Between a rod's shoulder and an aluminium piston, an M8 screw clamps this ring with about 5 kN. Measured from the piston's face, the rod's stub is 11.96 mm in diameter, its shoulder bears only out to 14.9 mm, and the piston has a seal groove round the stub that is 15 mm wide at its mouth; the ring must also carry a polyurethane bumper of 28 mm bore and 3 mm thickness, whose inward foot against the piston has a 25.5 mm bore and is 1.1 mm thick, and let it stand 1 mm proud. It works in greased air, and 300 are made a year.

The shoulder ends at 14.9 mm and the seal groove's mouth is 15 mm, so without this ring the rod would have nothing to bear on. The ring closes the groove and carries the clamping force out to the aluminium. At 2 mm thick it can't load its whole face evenly: at the usual 30° the force spreads from 14.9 mm to about 17.2 mm, which takes in some 56 mm² outside the groove: 5000 / 56 = 89 MPa, and more right at the groove's edge. The piston's 6061-T6 yields near 275 MPa, so it holds.

Under the shoulder itself the pressure is near 100 MPa, which aluminium would bear too. But the ring has to carry the force across the groove's edge, and steel, nearly three times as stiff, bends only about a third as much there. So I choose stainless steel 303, turned from bar, which needs no coating against damp in the air.

The thickness is 2 mm, which leaves 1 mm of the bumper proud. The outside is 28.4 mm, so the bumper sits slightly stretched. On the piston's side it drops to a neck of 25 mm, 1.2 mm long, for the bumper's foot. The 0.8 mm lip in front of the neck then traps the foot against the piston.

CAD program (build123d, mm):

```python
"""Stroke spacer. Shuts the stub seal in, spreads the rod's shoulder over the piston, and keeps the front bumper against it."""

from build123d import *

BREAK = 0.3                     # chamfer of small pieces
BUMPER_D = 36
BUMPER_SEAT_D, BUMPER_SEAT_L = 28.4, 2      # the spacer's outside, on which the bumper is stretched, and its thickness
BUMPER_NECK_D, BUMPER_NECK_W = 25, 1.2      # the neck for the bumper's inward foot
SPACER_L = BUMPER_SEAT_L
PILOT_D = 12


def bush(bore, d, length, lead=BREAK):
    """A ring on Z with all four edges chamfered."""
    with BuildPart() as ring:
        with BuildSketch():
            Circle(d / 2)
            Circle(bore / 2, mode=Mode.SUBTRACT)
        extrude(amount=length)
        if lead:
            chamfer(ring.edges().filter_by(GeomType.CIRCLE), lead)
    return ring.part


with BuildPart() as spacer:
    add(bush(PILOT_D, BUMPER_SEAT_D, SPACER_L))
    add(bush(BUMPER_NECK_D, BUMPER_D, BUMPER_NECK_W, 0), mode=Mode.SUBTRACT)
    chamfer(spacer.faces().sort_by(Axis.Z)[0].outer_wire().edges(), BREAK)

result = spacer.part
```
